Two bevel gears fixed back to back pass 55 N m peak through a robot's hollow wrist; this one is the front half, and meshes with a gear of 26 teeth, module 2.5, 8 mm face and 60° pitch cone. From its cone's apex, a 50 × 65 × 7 mm ball bearing sits at 35 to 42 mm, and the rear half's face stands at 52.5 mm, with a 35 mm pilot bore 3 mm deep, six M3 threads on a 20.5 mm radius and three 4 mm dowel holes on a 21 mm radius, which are reamed through both halves together. A still bronze tube with a 31.88 mm journal enters the bore from the apex side as far as 31 mm, with a PTFE seal ring round it at 27 mm, and the screws can only be reached from that side; 100 a year, in grease.

The teeth see 1,900 N, about 260 MPa at the root, so the gear is of 16MnCr5, turned, with milled teeth, case-hardened and ground. The 32 mm bore is also the hard running surface for the bronze journal and its seal ring, which a lead-in of 0.7 × 2 mm at the mouth lets in uncut.

The 50 mm bearing seat runs from 35 to 42 mm behind a 55 mm collar. A spigot of 34.96 mm, 2.5 mm high, centres the rear half without reaching the floor of its pilot.

Six counterbores of 6 mm open in the dish inside the teeth, so a key reaches the M3 screws. They leave 1.5 mm of wall to the bore and to the bearing seat, which is why the screws are no larger.

The screws only clamp. Three 4 mm dowels carry the torque: 55 / (3 × 0.021) = 870 N each, or 69 MPa in shear. A 5 mm passage in front of each lets it be driven in from the toothed side. The 4 mm holes are masked from carburizing, and reamed through both halves after hardening, so that all three dowels bear.

CAD program (CadQuery, mm):

```python
"""Front idler."""

import math
import cadquery as cq

WRIST_BEND = 60
WRIST_STEP = 105
PRESS = 0.01
CLEAR = {3: 3.4, 4: 4.5, 5: 5.5, 6: 6.6, 8: 9, 10: 11, 12: 13.5, 16: 17.5, 20: 22}
SINK = {3: 6, 4: 8, 5: 10, 6: 11, 8: 14, 10: 17, 12: 20, 16: 26}
B6810 = (50, 65, 7)
BEVEL_MODULE = 2.5
INNER_TEETH = 26
BEVEL_WIDE = 8
BEVEL_PLAY = 0.01
HOLLOW = 32
INNER_SEAT_Z = 35
# a bolt circle: size, radius, count, start
IDLER_BOLTS, IDLER_PILOT, IDLER_GRIP = (3, 20.5, 6, 0), 35, 13
IDLER_DOWELS, IDLER_DOWEL_LONG, IDLER_DOWEL_WAY = (4, 21, 3, 30), 12, 5  # they carry the torque from one half to the other
SEAL_LEAD = (0.7, 2)


def polar(radius, angle):
    return (radius * math.cos(math.radians(angle)), radius * math.sin(math.radians(angle)))


def circle_of(bolts):
    _, radius, count, start = bolts
    return [polar(radius, start + 360 * k / count) for k in range(count)]


def corners(profile):
    """A profile of (radius, z); a third number is a chamfer at that corner."""
    points = []
    for k, (r, z, *chamfer) in enumerate(profile):
        for other in (profile[k - 1], profile[(k + 1) % len(profile)]) if chamfer else ():
            share = chamfer[0] / math.dist((r, z), other[:2])
            points.append((r + (other[0] - r) * share, z + (other[1] - z) * share))
        points += [] if chamfer else [(r, z)]
    return points


def spun(profile):
    return cq.Workplane("XZ").polyline(corners(profile)).close().revolve(360, (0, 0, 0), (0, 1, 0))


def down(z):
    """The workplane at height z that faces downward."""
    return cq.Workplane(cq.Plane(origin=(0, 0, z), xDir=(1, 0, 0), normal=(0, 0, -1)))


def flank_angle(module, teeth, radius, thinner):
    """Half the angle that an involute tooth of 20 degrees fills at a radius."""
    involute = lambda a: math.tan(a) - a
    base = module * teeth / 2 * math.cos(math.radians(20))
    return (math.pi * module / 2 - thinner) / (module * teeth) + involute(math.radians(20)) - involute(math.acos(min(base / radius, 1)))


def on_shaft(bearing):
    """The radius of a journal that a bearing is pressed onto."""
    return (bearing[0] + PRESS) / 2


INNER_FLOOR = INNER_SEAT_Z + B6810[2]
CONE = math.radians(90 - WRIST_BEND / 2)
ADDENDUM, DEDENDUM = BEVEL_MODULE * 0.9, BEVEL_MODULE * 1.2


def cone_point(teeth, height, toe=False):
    """Radius and z of a point that stands a height over the pitch cone, at the heel or at the toe."""
    reach = BEVEL_MODULE * teeth / 2 / math.sin(CONE)
    share = 1 - BEVEL_WIDE / reach if toe else 1
    return (share * (reach * math.sin(CONE) + height * math.cos(CONE)), share * (reach * math.cos(CONE) - height * math.sin(CONE)))


def gap_flank(teeth, height):
    """A point of a tooth gap's flank at the heel: half the gap's width, and its height over the pitch cone."""
    virtual = teeth / math.cos(CONE)
    pitch = BEVEL_MODULE * virtual / 2
    angle = math.pi / virtual - flank_angle(BEVEL_MODULE, virtual, pitch + height, BEVEL_PLAY)
    return ((pitch + height) * math.sin(angle), (pitch + height) * math.cos(angle) - pitch)


def tooth_gap(teeth):
    def section(share):
        def at(height, side):
            half, rise = gap_flank(teeth, height)
            return (side * half * share, rise * share)

        r, z = cone_point(teeth, 0)
        back_cone = cq.Plane(origin=(r * share, 0, z * share), xDir=(0, 1, 0), normal=(-math.sin(CONE), 0, -math.cos(CONE)))
        root, middle, top = -DEDENDUM, 0, ADDENDUM + 0.4
        return (
            cq.Workplane(back_cone)
            .moveTo(*at(root, -1))
            .threePointArc(at(middle, -1), at(top, -1))
            .lineTo(*at(top, 1))
            .threePointArc(at(middle, 1), at(root, 1))
            .close()
            .val()
        )

    return cq.Solid.makeLoft([section(0.74), section(1.13)], True)


def crown(teeth, bore, back):
    """The toothed end of a blank, from its bore out to the heel; back is the radius at which the back cone ends."""
    dish, tip = cone_point(teeth, -DEDENDUM - 0.6, toe=True), cone_point(teeth, ADDENDUM)
    mouth = [(bore / 2, dish[1] + SEAL_LEAD[1]), (bore / 2 + SEAL_LEAD[0], dish[1])]
    return [*mouth, dish, cone_point(teeth, ADDENDUM, toe=True), tip, (back, tip[1] + (tip[0] - back) * math.tan(CONE))]


def bevel_gear(profile, teeth):
    gap = tooth_gap(teeth)
    gaps = cq.Workplane("XY").polarArray(0, 0, 360, teeth).eachpoint(lambda loc: gap.moved(loc))
    return spun(profile).cut(gaps)


def inner_head(shoulder):
    """The teeth of a small bevel gear, and the shoulder and journal behind them."""
    collar = B6810[0] / 2 + 2.5
    return [*crown(INNER_TEETH, HOLLOW, 30), (30, 27), (collar, 27), (collar, shoulder), (on_shaft(B6810), shoulder), (on_shaft(B6810), INNER_FLOOR), (B6810[0] / 2 - 0.25, INNER_FLOOR + 1)]


INNER_HEAD, SHANK, MIDDLE, IDLER_SPIGOT = inner_head(INNER_SEAT_Z), B6810[0] / 2 - 0.25, WRIST_STEP / 2, IDLER_PILOT - 0.04
FRONT_IDLER_PROFILE = [*INNER_HEAD, (SHANK, MIDDLE, 0.3), (IDLER_SPIGOT / 2, MIDDLE), (IDLER_SPIGOT / 2, MIDDLE + 2.5, 0.3), (HOLLOW / 2, MIDDLE + 2.5)]
IDLER_DOWEL_DEEP = IDLER_DOWEL_LONG / 2 + 1

bolt_seats = down(MIDDLE - IDLER_GRIP).pushPoints(circle_of(IDLER_BOLTS))
dowel_seats = down(MIDDLE - IDLER_DOWEL_DEEP).pushPoints(circle_of(IDLER_DOWELS))

result = (
    bevel_gear(FRONT_IDLER_PROFILE, INNER_TEETH)
    .cut(bolt_seats.circle(CLEAR[3] / 2).extrude(-IDLER_GRIP, combine=False))
    .cut(bolt_seats.circle(SINK[3] / 2).extrude(25, combine=False))
    .cut(dowel_seats.circle(IDLER_DOWELS[0] / 2).extrude(-IDLER_DOWEL_DEEP, combine=False))
    .cut(dowel_seats.circle(IDLER_DOWEL_WAY / 2).extrude(30, combine=False))
)
```
